- Holds two gel cassettes in separate chambers, each split by its cassette into a front and a rear bath. Gels must be visible.
- Datum: chamber floor, middle of the tank; y to the rear.
- Cassettes: 100 x 100 x 6.5 mm, centred at x ±61, front faces at y -4.5.
- Seals: each grips a wall edge at y -10, which thickens evenly from 2.4 mm at the top to 4.35 mm at the sill, around an opening 88 mm wide at its sill (5.5 mm up) and 90 mm at the top (98.7 mm).
- Clamps: 111 mm wide. Each pushes rearward with 60 N at two points, 46.5 mm either side of the cassette's middle, 35 mm up, y 21.5.
- Cathode screws: M3 x 4 inserts at x ±115, y -22, 98.7 mm up.
- Cathodes: strips 0.8 mm thick. Their inner tabs lie 98.7 mm up at x ±3.5 to ±17.5, y -22, under a cap glued to the divider's top at 99.5 mm.
- Lid: rests on the rim, 103 mm up in front and 112 mm at the rear.
- Stand: 19.6 mm wide barbs reach 1.2 mm into front and rear walls, 0.5 mm up.
- Buffer to 90 mm, at most 500 ml a chamber; excess must not reach the screws.
- Carried full by hand. 8,000 yearly.

Clear walls, partitions and clamp supports in one leak-free piece call for injection-moulded acrylic. At 8,000 a year this beats cementing a dozen sheets.

The outer walls are 3 mm thick and lean out 3° to 6°, which frees the core and widens the top for loading. The seal walls are 2.4 mm at the top and, with 0.6° of draft on each face, 4.35 mm at the sill, as the seals need. Behind them the divider becomes a round-topped double wall with 2.2 mm skins, cored from below so that it stays even in thickness.

Pads 9 mm wide on the rear wall meet the clamps' four push points. Guide ribs beside each cassette leave 0.4 mm at the floor and a little more higher up, and sloping ramps lead the clamp in from the end wall.

The inserts sit in towers cored from below. Beside each, a weir 91 mm above the floor sends excess front buffer into a dry side room, 7.7 mm below the screw seats. Handles grow from the rim at both ends. Small slides form the stand's catches and the fill marks.

The model, in build123d:

```python
"""Tank. Heights are above the bench, which lies 13 mm below the chamber floor."""

from functools import cache
from math import cos, radians, sin, tan
from build123d import *

DRAFT, RIB_DRAFT = 1, 0.6
TANK_Z, TANK_WALL, TANK_R = 10, 3, 5
FLOOR = TANK_Z + TANK_WALL
TANK_X, TANK_FRONT, TANK_REAR = 124.5, -25, 21  # outside, at the bottom
END_LEAN, FRONT_LEAN, REAR_LEAN = 5, 3, 6
RIM_FRONT, RIM_REAR = 116, 125
RIM = [(-27, RIM_FRONT), (1, 122.5), (29, RIM_REAR)]
GRIP_X, GRIP_Y, GRIP_H, GRIP_WALL = 156.5, (-29.5, 32), 6, 2.5
BAY_X = 61  # centre of each chamber
SHELF, FILL = 111.7, 103
DIVIDER_T, HUMP_X, HUMP_WALL, HUMP_Z = 2.4, 4, 2.2, (111.5, 122)  # behind the gaskets the divider is a round-topped double wall
SEAT_Y, SEAT_T = -10, 2.4  # the wall that carries the gaskets
WINDOW, SILL = (44, 45), 18.5  # its openings: half width at sill and top
TOWER, FLUTE, FLUTE_TOP = 4, 2, 101  # half widths of the cathode pin's tower and of its coring
LEDGE_X, RIB_T = 12, 2
GUIDE_Z, GUIDE_PLAY = (24, 46), 0.4  # ramps that centre the cassette and stop the clamp's shoes
RAMP_Y, RAMP_Z = (4, 11), (17, 36)  # ramps that lead the clamp in from the end wall
FILL_MARK_X, FILL_MARK = 35, (14, 1)
CASSETTE, CASSETTE_T, CASSETTE_Y = 100, 6.5, -4.5
STRIP_T = 0.8
STRIP_HOLE = 54
PLATE_Y = CASSETTE_Y + CASSETTE_T
PLATE_D = 12
SHOE_X = 55.5
PIVOT_Y = 4.2
PIVOT_Z = 40  # above the chamber floor
SWING = 22
HEEL_DROP, HEEL_R = 5, 2  # the clamp's pegs push on the pads with a round end: its drop below their pivot, and its radius
OVAL = (-0.2, -1.2)  # from that end to the pegs' other one, which stops the clamp when it is open; under more force the tank's rim backs the clamp's arms
PAD_X, PAD_W = 46.5, 9  # the tank's pads, in line with these pegs
STOP_Z = OVAL[1] - HEEL_DROP
STOP = ((PLATE_D - PIVOT_Y + HEEL_R - STOP_Z * sin(radians(SWING))) / cos(radians(SWING)), STOP_Z)
HEEL = (STOP[0] - OVAL[0], -HEEL_DROP)
AXLE = (PLATE_Y + PIVOT_Y, FLOOR + PIVOT_Z)
STEM_L = 6.5
CATHODE = (BAY_X + STRIP_HOLE, -22, SHELF + STRIP_T)
SNAP_W = 20
SNAP_Z = 13.5
BARB = 1.2
SIDES = (-1, 1)


def lean(angle, height):
    return height * tan(radians(angle))


def front_y(z):
    """The outside of the tank's front wall at this height."""
    return TANK_FRONT - lean(FRONT_LEAN, z - TANK_Z)


def rear_y(z):
    return TANK_REAR + lean(REAR_LEAN, z - TANK_Z)


def off_wall(side, points):
    """Points (y, z) from (distance, z) outside the tank's front wall (side -1) or rear wall (side 1)."""
    return [((rear_y(z) if side > 0 else front_y(z)) + side * out, z) for out, z in points]


def about(middle, half):
    return middle - half, middle + half


def block(x, y, tip, root, taper=RIB_DRAFT, radius=0):
    """A drafted rib or pocket that spans x and y at height tip, and widens toward height root."""
    grow = lean(taper, abs(tip - root))
    size = abs(x[1] - x[0]) + 2 * grow, abs(y[1] - y[0]) + 2 * grow
    with BuildPart() as part:
        with BuildSketch(Plane((sum(x) / 2, sum(y) / 2, root), x_dir=(1, 0, 0), z_dir=(0, 0, tip - root))):
            RectangleRounded(*size, radius + grow) if radius else Rectangle(*size)
        extrude(amount=abs(tip - root), taper=taper)
    return part.part


def prism(points, x):
    """A side outline (y, z), drawn out over the span x."""
    with BuildPart() as part:
        with BuildSketch(Plane.YZ.offset(min(x))):
            with BuildLine():
                Polyline(points, close=True)
            make_face()
        extrude(amount=abs(x[1] - x[0]), dir=(1, 0, 0))
    return part.part


def tub(inset):
    """The tank's tapered body, inset from its outside."""
    with BuildPart() as part:
        for z in (TANK_Z + inset, RIM_REAR + 2):
            with BuildSketch(Plane.XY.offset(z)), Locations((0, (front_y(z) + rear_y(z)) / 2)):
                RectangleRounded(2 * (TANK_X + lean(END_LEAN, z - TANK_Z) - inset), rear_y(z) - front_y(z) - 2 * inset, TANK_R - inset)
        loft(ruled=True)
        fillet(part.edges().group_by(Axis.Z)[0], 1 if inset else 1.5)
    return part.part


def under_rim(drop=0):
    """All that lies under the tank's rim, which rises in an arc from front to rear."""
    front, middle, rear = ((y, z - drop) for y, z in RIM)
    with BuildPart() as part:
        with BuildSketch(Plane.YZ):
            with BuildLine():
                ThreePointArc(front, middle, rear)
                Polyline(rear, (90, rear[1]), (90, -50), (-90, -50), (-90, front[1]), front)
            make_face()
        extrude(amount=220, both=True)
    return part.part


def seat_window(inset=0):
    """The U-shaped opening in the gasket wall, about a chamber's centre."""
    low, high = WINDOW[0] - inset, WINDOW[1] - inset
    with BuildPart() as part:
        with BuildSketch(Plane.XZ.offset(-SEAT_Y)) as outline:
            Polygon((-low, SILL + inset), (low, SILL + inset), (high, SHELF + 1), (-high, SHELF + 1), align=None)
            fillet(outline.vertices().group_by(Axis.Y)[0], 4 - inset)
        extrude(amount=5, both=True)
    return part.part


def hump(inset):
    """The divider behind the gasket wall; inset, its coring, which is open below and behind."""
    half, (front, rear) = HUMP_X - inset, (z - inset for z in HUMP_Z)
    with BuildPart() as part:
        add(block(about(0, half), (SEAT_Y + 0.6 * inset, 40), rear + 1, TANK_Z - 1))
        add(prism([(SEAT_Y - 2, front), (42, rear), (42, 130), (SEAT_Y - 2, 130)], (-10, 10)), mode=Mode.SUBTRACT)
        fillet(part.faces().sort_by(Axis.Z)[-1].edges().sort_by(SortBy.LENGTH)[-2:], half - 0.3)
    return part.part


def guide(side):
    """Beside the cassette, about a chamber's centre. Its top leads the clamp's shoe to the rear and the cassette inward."""
    (low, high), x = GUIDE_Z, CASSETTE / 2 + GUIDE_PLAY + lean(RIB_DRAFT, GUIDE_Z[1] - FLOOR)
    rear = PLATE_Y - 0.1 - lean(RIB_DRAFT, high - FLOOR)
    with BuildPart() as part:
        add(block((x, x + RIB_T), (SEAT_Y, rear), high, TANK_Z))
        add(prism([(SEAT_Y, high), (PLATE_Y, low), (PLATE_Y, high + 1), (SEAT_Y, high + 1)], about(x, 5)), mode=Mode.SUBTRACT)
        chamfer(max(part.faces(), key=lambda face: face.normal_at().Z * face.area).edges().sort_by(Axis.X)[0], 1.3)
    return part.part if side > 0 else part.part.mirror(Plane.YZ)


@cache
def tank_room():
    """The space inside the tank: two chambers and their overflow rooms."""
    x, y, _ = CATHODE
    pad_y, pad_z, shoe = AXLE[0] + HEEL[0] + HEEL_R, AXLE[1] + HEEL[1], BAY_X + SHOE_X + GUIDE_PLAY
    pad = [(pad_y - lean(RIB_DRAFT, 12), pad_z - 12), (30, pad_z - 12), (30, pad_z + 9), (pad_y + 2, pad_z + 9), (pad_y + lean(RIB_DRAFT, 3), pad_z + 3)]
    with BuildPart() as wall:
        add(block(about(0, GRIP_X), about(SEAT_Y, SEAT_T / 2), SHELF, TANK_Z))
        with Locations([(side * BAY_X, 0) for side in SIDES]):
            add(seat_window(), mode=Mode.SUBTRACT)
        add([block(about(0, DIVIDER_T / 2), (-40, SEAT_Y), CATHODE[2], TANK_Z), hump(0)])
    with BuildPart() as ramps:
        with BuildSketch(Plane.XZ):
            Polygon((shoe - 0.1, TANK_Z), (TANK_X, TANK_Z), (TANK_X, RAMP_Z[1]), (shoe + 0.1, RAMP_Z[0]), align=None)
        extrude(amount=20, both=True)
        add([block((0, GRIP_X), about(at, RIB_T / 2), RAMP_Z[1] + 1, TANK_Z) for at in RAMP_Y], mode=Mode.INTERSECT)
    with BuildPart() as fittings:
        add(block(about(x, TOWER), (-40, y + TOWER), SHELF, TANK_Z))
        add(block((x - RIB_T, x), (y, SEAT_Y), FILL + 1, TANK_Z))  # overflow weir
        add(block(about(LEDGE_X, RIB_T / 2), (-40, y + TOWER), SHELF, TANK_Z))  # carries the cathode's inner tab
        add(ramps.part)
        for side in SIDES:
            add(Pos(BAY_X, 0) * guide(side))
            peg = BAY_X + side * PAD_X
            add(prism(pad, about(peg, PAD_W)) & block(about(peg, PAD_W / 2), (0, 40), pad_z + 10, pad_z - 13))
    with BuildPart() as room:
        add(tub(TANK_WALL))
        add([wall.part, fittings.part, fittings.part.mirror(Plane.YZ)], mode=Mode.SUBTRACT)
    return room.part


def grip_form(inset, z, height):
    """The plan of the tank's end handles, drafted from z."""
    with BuildPart() as part:
        with BuildSketch(Plane.XY.offset(z)) as plan:
            Circle(GRIP_X - inset)
            with Locations((0, sum(GRIP_Y) / 2)):
                Rectangle(3 * GRIP_X, GRIP_Y[1] - GRIP_Y[0] - 2 * inset, mode=Mode.INTERSECT)
            fillet(plan.vertices().filter_by(lambda v: abs(v.Y) > 1), 4 - inset)
        extrude(amount=height, taper=DRAFT)
    return part.part


@cache
def make_tank():
    x, y, _ = CATHODE
    catch = [(1, SNAP_Z - BARB - 1.15), (-BARB - 0.1, SNAP_Z - 0.05), (-BARB, SNAP_Z + 2), (1, SNAP_Z + 4.5)]
    with BuildPart() as grips:
        add(grip_form(0, RIM_REAR + 1, -20))
        add([under_rim(GRIP_H), grip_form(GRIP_WALL + 0.2, RIM_FRONT - GRIP_H - 1, 20) & under_rim(GRIP_WALL)], mode=Mode.SUBTRACT)
    with BuildPart() as tank:
        add([tub(0), grips.part])
        add(under_rim(), mode=Mode.INTERSECT)
        add([tank_room(), hump(HUMP_WALL)], mode=Mode.SUBTRACT)
        for side in SIDES:
            add(prism(off_wall(side, catch), about(0, SNAP_W / 2 + 0.3)), mode=Mode.SUBTRACT)
            add(block(about(side * x, FLUTE), (-40, y + TOWER - RIB_T), FLUTE_TOP, TANK_Z - 1), mode=Mode.SUBTRACT)
            add(block(about(side * x, FLUTE - 0.2), (-40, y - TOWER - 0.4), SHELF - 2.5, FLUTE_TOP - 1), mode=Mode.SUBTRACT)
            with Locations((side * x, y, SHELF)):
                Cylinder(2, STEM_L + 1, align=(Align.CENTER, Align.CENTER, Align.MAX), mode=Mode.SUBTRACT)  # M3 insert
            with Locations((side * FILL_MARK_X, front_y(FILL), FILL)):
                Box(FILL_MARK[0], 0.8, FILL_MARK[1], mode=Mode.SUBTRACT)
    return tank.part


result = make_tank()
```
